- Job: hang the swinging front axle of a floor-cleaning machine under its two chassis rails. One plate stands ahead of the axle's pivot block and one behind.
- Datum: the axis of the 20 mm pivot pin, which lies along the machine.
- The rails' undersides lie 70 mm above it, centred 130 mm to each side, each 40 mm wide.
- Between the two plates, under each rail, lies a 40 mm square tube, 74 mm long. Plates, rails and tubes are never taken apart.
- The pin is kept from turning in the plates by a keeper, which is welded to the front plate's outer face beside a flat on the pin's head.
- The axle carries a flat stop on each side, 110 to 150 mm out, with its top 15 mm below the pin axis. The plates must stop the axle at 1.9° of swing.
- Load: up to 6.7 kN on the pin, shared by both plates.
- Wet, gritty underside; 20 plates a year.

The plate joins a pin to two rails and also serves as the axle's end stop, so one flat profile can do both. It is laser-cut from 8 mm S355. At 3.4 kN the pin presses its bore with 3400 / (20 × 8) = 21 MPa.

The plate is 310 mm long, so it reaches 5 mm past the rails and stops on each side. Its top edge meets the rails at 70 mm. Its lower edge lies 10 mm below the pin, 5 mm above the stops; at 150 mm out, that gap closes at asin(5/150) = 1.9°.

That edge alone would leave no steel under the 20 mm bore, so a 25 mm radius lobe runs round it and leaves a 15 mm wall. Two 44 mm holes lie 65 mm either side. Welding pulls the plates, so the laser cuts both bores at 19 mm, and they are reamed in line to the 20 mm drawn afterwards.

The part in CadQuery (millimetres):

```python
"""Cradle cheek. Two of these hang from the rails and carry the front axle's pin, which is the origin. The axle's stops meet their lower edges.

The plate is drawn lying flat: x runs across the machine, y up, and z to the rear along the pin.
"""

import cadquery as cq

SIDES = (-1, 1)
RAIL_H = 60
RAIL_Y = 130
SHELF_Z = 330
TYRE_D = 300
AXLE_Z = TYRE_D / 2
BEAM = 50
PAD_T = 10
PAD_Z = AXLE_Z + BEAM / 2 + PAD_T
KINGPIN_D = 20
PENDULUM_Z = AXLE_Z + BEAM
CRADLE_T, CRADLE_HALF, AXLE_STOP_GAP = 8, 155, 5


low, high = PAD_Z + AXLE_STOP_GAP - PENDULUM_Z, SHELF_Z - RAIL_H - PENDULUM_Z
middle = (low + high) / 2

plate = (
    cq.Workplane("XY")
    .center(0, middle)
    .rect(2 * CRADLE_HALF, high - low)
    .extrude(CRADLE_T)
    .edges("|Z")
    .fillet(4)
)
boss = cq.Workplane("XY").circle(BEAM / 2).extrude(CRADLE_T)
pin_hole = cq.Workplane("XY").circle(KINGPIN_D / 2).extrude(CRADLE_T)
side_holes = (
    cq.Workplane("XY")
    .pushPoints([(s * RAIL_Y / 2, middle) for s in SIDES])
    .circle(22)
    .extrude(CRADLE_T)
)

result = plate.union(boss).cut(pin_hole).cut(side_holes)
```
